When the left wing of a small aircraft slides onto its body, this part at the root of the control surface must couple itself to a drive shaft on the hinge line and then turn with it, 25 degrees each way, under up to 0.25 N m. Measured outward along the hinge from the body's side, a bearing block ends at 10 mm, the shaft's flat blade (2 mm thick, flats 4.5 wide, chisel-pointed) ends at 20.1 mm, and the foam surface begins at 48 mm; a 4 mm carbon tube that stiffens the surface starts at 26 mm, 11 mm aft of the hinge and 1.2 below it. The blade arrives from the aft side at 26.7 degrees to the hinge, the surface may be hanging at the time, and the wing's notch stands 5 mm ahead of the hinge; 300 are needed a year, for dusty field use.

The coupling has to find itself and then have little play. A slit 2.05 mm wide takes the 2 mm blade, which leaves about 0.6 degrees of play each way. Printing cannot hold that width, so the PA12 print is finished with a 40 mm saw, 9 mm deep. A 25 mm saw cannot make that cut: its axis comes within 3.5 mm of the clip's end, and it has an 8 mm bore, so its arbor strikes the clip. The 40 mm saw's axis stays 11 mm off and clears collars up to 20 mm across; at the clip's end the slit runs 16.7 mm aft of the hinge, and its halves stay joined behind. On the aft side a funnel opens the slit from 2.05 to 6.8 mm, so the incoming blade lifts a hanging surface into line. This needs the shaft at neutral. With the shaft 10 degrees off, the blade's edges stand 0.4 mm out of a level slit that gives 0.025 mm each side, and a surface tilted to match misses the blade, which past the funnel is still 2.8 mm aft of the hinge. So the servo must be on and hold neutral, with the motor disarmed, while the wing slides on.

At 0.25 N m, a couple of 3 mm puts 83 N on each half of the blade. Over about 11 mm² that is some 8 MPa, which nylon carries.

The clip runs from 12 to 48 mm, clear of the bearing block. Its nose has a 4.5 mm radius about the hinge, so it turns in the notch with 0.5 mm to spare. A groove from below takes 22 mm of the carbon tube in epoxy, which carries the torque onward. The rest is cored from below to save mass.

The part in FreeCAD (millimetres):

```python
"""Left elevon clip. Glued to the elevon's root, in the hinge's coordinates. Its sawn slit takes the shaft's blade with 0.05 of play, 0.6 degrees at the elevon."""

import math
import FreeCAD as App
import Part
from FreeCAD import Vector

DRAFT = 1.5
GLUE = 0.1
CLIP_START = 12
CLIP_END = 48
BLACK_R = 4.5
BLACK_TE = 25
BLACK_TE_Z = (3, -0.8)
BLACK_CORNER = 2
TORQUE_D = 4
TORQUE_LONG = 400
TORQUE_FROM = Vector(26, 11, -1.2)
SLIT, SLIT_SAW_D, SLIT_DEEP, FUNNEL_HIGH, FUNNEL_DEEP, FUNNEL_T = 2.05, 40, 9, 6.8, 2.5, (-0.3, 7)


def tan(degrees):
    return math.tan(math.radians(degrees))


def polar(radius, degrees):
    return radius * math.cos(math.radians(degrees)), radius * math.sin(math.radians(degrees))


def shape(points):
    return Part.Face(Part.makePolygon([*points, points[0]]))


def tube_groove(at, across, long, deep):
    """A round-topped groove that opens downward: along x of the place, round a tube on that axis."""
    r = (across + GLUE) / 2
    x, z = polar(r, DRAFT)
    right, left = at + Vector(0, x, z), at + Vector(0, -x, z)
    arc = Part.Arc(right, at + Vector(0, r, 0).cross(Vector(-1, 0, 0)), left).toShape()
    sides = Part.makePolygon([
        left,
        at + Vector(0, -x - deep * tan(DRAFT), z - deep),
        at + Vector(0, x + deep * tan(DRAFT), z - deep),
        right,
    ])
    return Part.Face(Part.Wire([arc, *sides.Edges])).extrude(Vector(long, 0, 0))


def torque_groove():
    """In the hinge's coordinates"""
    return tube_groove(TORQUE_FROM - Vector(0.5, 0, 0), TORQUE_D, TORQUE_LONG + 1, 5)


def black_section(s_from, s_to):
    """The round-nosed trailing-edge section of clip and bearing block, its inner rear corner bevelled, in the hinge's coordinates."""
    top, bottom = Vector(s_from, *polar(BLACK_R, 82)), Vector(s_from, *polar(BLACK_R, -84))
    nose = Part.Arc(top, Vector(s_from, -BLACK_R, 0), bottom).toShape()
    sides = Part.makePolygon([
        bottom,
        Vector(s_from, BLACK_TE, BLACK_TE_Z[1]),
        Vector(s_from, BLACK_TE, BLACK_TE_Z[0]),
        top,
    ])
    section = Part.Face(Part.Wire([nose, *sides.Edges])).extrude(Vector(s_to - s_from, 0, 0))
    corner = shape([
        Vector(s_from, BLACK_TE, -BLACK_R),
        Vector(s_from, BLACK_TE - 2 * BLACK_CORNER, -BLACK_R),
        Vector(s_from + BLACK_CORNER, BLACK_TE, -BLACK_R),
    ]).extrude(Vector(0, 0, 2 * BLACK_R))
    return section.cut(corner)


cored = CLIP_START + SLIT_DEEP + 5
part = black_section(CLIP_START, CLIP_END)

saw_axis = Vector(CLIP_START + SLIT_DEEP - SLIT_SAW_D / 2, 0, -SLIT / 2)  # the saw's axis, far enough off the clip's end for its collars
slit = Part.makeCylinder(SLIT_SAW_D / 2, SLIT, saw_axis)
slit.rotate(saw_axis, Vector(0, 0, 1), 180)  # keeps the cylinder's seam out of the clip
part = part.cut(slit)

# the blade comes in slantwise, and this funnel lifts a hanging elevon onto it
funnel = shape([Vector(s, FUNNEL_T[0], k * high / 2) for s, k, high in (
    (CLIP_START, 1, FUNNEL_HIGH),
    (CLIP_START + FUNNEL_DEEP, 1, SLIT),
    (CLIP_START + FUNNEL_DEEP, -1, SLIT),
    (CLIP_START, -1, FUNNEL_HIGH),
)]).extrude(Vector(0, FUNNEL_T[1] - FUNNEL_T[0], 0))
part = part.cut(funnel)

part = part.cut(torque_groove())

core = Part.makeBox(CLIP_END - 2 - cored, 8.6, 8, Vector(cored, 2.3 - 8.6 / 2, 2 - 8))
core = core.makeFillet(1.5, [e for e in core.Edges if e.BoundBox.ZLength > 1])
part = part.cut(core)  # cored from below

result = part
Part.show(result)
```
